In a robot joint this part holds the motor's stator and joins the gear case to the motor's end plate. Heights run from the gear case's top face, upward to the motor.

- Gear case: bore 85 mm, open at the top; inside it, screw heads on a 75 circle reach up to -5.5, the turning cam to -9.5.
- Stator: 85.1 mm outside, from 5.5 to 28.5; its end windings, 65 to 81 across, reach 5.5 further each way.
- Front bearing 40 × 52 × 7, from -3.5 to 3.5. Shaft seal 47 outside, from -8.5 to -4.5.
- End plate: spigot 85.4 from 35 to 37.5, flange on 37.5.
- Four M4 screws pass from end plate to gear case on a 94 circle at 50°, 135°, 225° and 315°.
- Bearing and spigot seats within 0.015 mm of the gear case's bore.
- Motor torque 2.4 N m, 3 at peak; winding up to 100 °C. Gear grease stays below.
- Outside under 108 mm. 3,000 a year.

Round seats on one axis make this a turned part, from 6061-T6 tube, which also leads the winding's heat away.

The stator is shrunk into an 85 mm bore, 0.1 mm tight. From 20 to 100 °C aluminium outgrows steel by 11.6 × 10⁻⁶ × 85 × 80 = 0.08 mm, so about 0.02 mm of the grip is left. Shrinking swells the wall, so the bearing seat and the end plate's register are fine-bored afterwards, true to the pilot.

The body is 102 mm across, which leaves an 8.5 mm wall for the four 4.5 mm screw holes. The lower end winding reaches below the web's top face, so a groove 4 mm deep takes it, with 4.5 mm of web left underneath.

Against grease, the pilot has an O-ring groove 0.8 mm deep for 1 mm cord. A 1 mm shoulder between seal and bearing keeps the seal off the bearing's inner ring.

CAD program (CadQuery, mm):

```python
"""Large stator carrier. The gear case's top face, from which the brief measures, lies at z = 61.5."""

import math
import cadquery as cq

CLEAR = {2: 2.4, 2.5: 2.9, 3: 3.4, 4: 4.5, 5: 5.5, 6: 6.6, 8: 9, 16: 17.5}
LEAD = 0.5  # lead-in chamfer
SEAL_W = 4
SEAL_SHOULDER = 1
O_GROOVE_W = 1.4
O_GROOVE_DEPTH = 0.8
WINDING_GROOVE_R = 2


class Bolts:
    def __init__(self, m, length, count, circle, start=0, odd=0):  # odd: the first hole stands so many degrees aside, and clocks the piece
        self.m, self.length, self.count = m, length, count
        self.circle, self.start, self.odd = circle, start, odd


class Drive:
    """The sizes of one size of joint. z runs along its axis, upward to the motor."""

    def __init__(self, cross, case, gear, spline_w, cup, front, grease_seal, stack, stack_lift, winding, stack_rim, air_gap, spline_bolts, tie_bolts):
        self.case, self.gear, self.front, self.grease_seal = case, gear, front, grease_seal
        self.stack_lift, self.winding, self.stack_rim, self.air_gap = stack_lift, winding, stack_rim, air_gap
        self.tie_bolts = tie_bolts
        self.z_bearing = 1 + SEAL_W
        self.z_cup = self.z_bearing + cross[2]
        self.z_spline = self.z_cup + cup
        self.z_gear = self.z_spline + spline_w
        self.z_carrier = self.z_gear + spline_bolts.m + 0.5
        self.z_o_ring = self.z_carrier + 1.7
        self.z_case_top = self.z_carrier + 5
        self.z_seal = self.z_gear + 1 + SEAL_W
        self.z_front = self.z_seal + SEAL_SHOULDER
        self.z_web = self.z_front + front[2]
        self.z_stack = self.z_web + stack_lift
        self.z_stack_top = self.z_stack + stack
        self.z_pilot = self.z_stack_top + winding + 1
        self.z_carrier_top = self.z_pilot + 2.5
        self.register = gear + 0.4


LARGE = Drive(
    cross=(20, 95, 15), case=102,
    gear=85, spline_w=10, cup=22,
    front=(40, 52, 7), grease_seal=47,
    stack=23, stack_lift=2, winding=5.5, stack_rim=2.2, air_gap=63,
    spline_bolts=Bolts(4, 16, 12, 75), tie_bolts=Bolts(4, 55, 4, 94, 45, 5))


def polar(r, angle):
    return r * math.cos(math.radians(angle)), r * math.sin(math.radians(angle))


def chamfered(points):
    out = []
    for before, here, after in zip([points[-1], *points[:-1]], points, [*points[1:], points[0]]):
        if len(here) == 2:
            out.append(tuple(here))
            continue
        for other in (before, after):
            share = here[2] / math.hypot((other[0] - here[0]) / 2, other[1] - here[1])
            out.append((here[0] + (other[0] - here[0]) * share, here[1] + (other[1] - here[1]) * share))
    return out


def turned(points):
    """A round piece, from the (diameter, z) corners of half its section; a third number chamfers that corner."""
    return (
        cq.Workplane("XZ")
        .polyline([(d / 2, z) for d, z in chamfered(points)])
        .close()
        .revolve(360, (0, 0), (0, 1))
    )


def ring(bore, outside, low, high):
    return cq.Workplane("XY", origin=(0, 0, low)).circle(outside / 2).circle(bore / 2).extrude(high - low)


def angles(bolts):
    return [bolts.start + 360 * k / bolts.count + bolts.odd * (k == 0) for k in range(bolts.count)]


def winding_room(s):
    return s.gear - 2 * s.stack_rim + 1.4


def stator_carrier_profile(s):
    """The stator is shrunk in and swells the wall, so the end plate's register and the bearing seat are fine-bored after that. A shoulder keeps the grease seal off the bearing's inner ring."""
    hub, low, shoulder, seat = s.front[1] + 5, s.z_seal - SEAL_W, s.grease_seal - 2, s.front[1]
    return [(s.grease_seal, low, LEAD), (hub, low), (hub, s.z_carrier), (s.gear, s.z_carrier, LEAD), (s.gear, s.z_case_top), (s.case, s.z_case_top), (s.case, s.z_carrier_top),
            (s.register, s.z_carrier_top, LEAD), (s.register, s.z_pilot - 0.5), (s.gear, s.z_pilot - 1.5), (s.gear, s.z_stack), (winding_room(s), s.z_stack), (winding_room(s), s.z_web),
            (seat, s.z_web, LEAD), (seat, s.z_front), (shoulder, s.z_front), (shoulder, s.z_seal), (s.grease_seal, s.z_seal)]


def o_ring_groove(s):
    """Its floor and its two flanks."""
    return s.gear - 2 * O_GROOVE_DEPTH, s.z_o_ring - O_GROOVE_W / 2, s.z_o_ring + O_GROOVE_W / 2


def winding_groove(s):
    """How deep the end winding is let into the web."""
    return s.winding + 0.5 - s.stack_lift


s = LARGE

floor, low, high = o_ring_groove(s)
winding = (
    ring(s.air_gap, winding_room(s), s.z_web - winding_groove(s), s.z_web + winding_groove(s))
    .faces("<Z")
    .edges()
    .fillet(WINDING_GROOVE_R)
)
tie_holes = (
    cq.Workplane("XY", origin=(0, 0, s.z_carrier_top))
    .pushPoints([polar(s.tie_bolts.circle / 2, a) for a in angles(s.tie_bolts)])
    .circle(CLEAR[s.tie_bolts.m] / 2)
    .extrude(s.z_case_top - s.z_carrier_top)
)

result = (
    turned(stator_carrier_profile(s))
    .cut(ring(floor, s.gear, low, high))
    .cut(winding)
    .cut(tie_holes)
)
```
